- Steadies the top of an upright lift cylinder on a forklift's mast, one on each side. The cylinder must come free of it to the rear, as the mast's rail stands in front.
- Datum: the cylinder's axis (0, 0); y points forward, x outward, in mm.
- The barrel is 60 in diameter.
- The mast rail's flat rear face is at y 44, from x -16 to 34.
- A loose cap holds the barrel from behind. Its flat face lies at y 0, and its two M8 screws at x ±39 reach forward to y 20.
- A rib of the rising inner mast passes at x -54.
- The inner mast's own rail rises there too. Its rear face is at y 44, from x -71 to -21.
- The cylinder pushes with up to 11.7 kN, and its foot carries that. Here only a side force of about 2 % acts, some 0.25 kN.
- Needed: 120 a year.

The fixed half of a split clamp is enough here, since only 0.25 kN acts sideways. It is laser-cut from 20 mm S355 and welded to the rail.

Its split face lies at y 6, and the cap's at y 0. The 6 mm gap makes the screws pull on the barrel before the two faces can meet. With the cap off, the seat is less than half a circle, so the cylinder moves straight out to the rear.

The M8 threads are 18 deep, and the screws use 14 of that. They are tapped after welding. With 20 mm of thickness, 6 of steel remain on either side of each thread.

The plate is 96 wide, centred on the barrel. Its inner edge at x -48 passes the moving rib with 6 to spare. Only a tongue 48 wide touches the rail; the shoulders beside it are set back by 8, which gives the weld room at its outer end. The inner shoulder must stay set back, as it clears the rising rail of the inner mast, by 4 at the tongue's slanted end. That end gets no weld: the fixed rail reaches only 2 past it, and a bead would foul the moving one. Two seams 40 long, above and below the tongue, are enough: with a throat of 6 they take 0.25 kN at a lever of 44, or 11 N m, with under 5 MPa.

CAD program (OpenSCAD, mm):

```openscad
// Ram collar for the right side, drawn in the truck's coordinates: the cylinder's axis stands at side_ram_at, not at the origin.

$fn = 96;

rail_d = 126;
rail_w = 50;
rail_y = 1343;
rail_rear = rail_y - rail_d / 2;
outer_x = 320;
side_ram_at = [286, 1236];
side_ram_d = 60;
collar_t = 20;
collar_half = 48;
collar_gap = 6;
collar_screws = [-39, 39];
M8_pitch = 1.25;
eps = 0.01;

x = side_ram_at[0];
y = side_ram_at[1];
rail_tip = outer_x - rail_w;
shoulder = rail_rear - 8;

function xy(p) = [p[0], p[1]];
function unit(v) = v / norm(v);

// Arc of radius r in an outer corner p, between its neighbours a and b, counterclockwise.
function arc(a, p, b, r) =
    let (
        u = unit(a - p),
        v = unit(b - p),
        half = acos(u * v) / 2,
        centre = p + unit(u + v) * r / sin(half),
        from = p + u * r / tan(half) - centre,
        start = atan2(from[1], from[0]),
        sweep = 180 - 2 * half,
        steps = ceil($fn * sweep / 360)
    )
    [for (i = [0 : steps]) centre + r * [cos(start + sweep * i / steps), sin(start + sweep * i / steps)]];

// A closed outline through corners [x, y] or [x, y, radius], counterclockwise.
module outline(corners) {
    n = len(corners);
    polygon([
        for (i = [0 : n - 1])
            let (c = corners[i])
            each len(c) == 3
                ? arc(xy(corners[(i + n - 1) % n]), xy(c), xy(corners[(i + 1) % n]), c[2])
                : [c]
    ]);
}

// Blind tapped hole down from z = 0, drilled three pitches deeper.
module tapped(d, pitch, depth) {
    core = (d - pitch) / 2;
    drilled = depth + 3 * pitch;
    rotate_extrude()
        polygon([
            [0, eps], [d / 2, eps], [d / 2, -depth], [core, -depth],
            [core, -drilled], [0, -drilled - 0.6 * core]
        ]);
}

difference() {
    linear_extrude(collar_t)
        difference() {
            outline([
                [x - collar_half, y + collar_gap],
                [x + collar_half, y + collar_gap],
                [x + collar_half, shoulder, 6],
                [outer_x, rail_rear],
                [rail_tip + 2, rail_rear],
                [rail_tip - 8, shoulder],
                [x - collar_half, shoulder, 6]
            ]);
            translate(side_ram_at)
                circle(d = side_ram_d, $fn = 192);
        }

    for (k = collar_screws)
        translate([x + k, y + collar_gap, collar_t / 2])
            rotate([90, 0, 0])
                tapped(8, M8_pitch, 18);
}
```
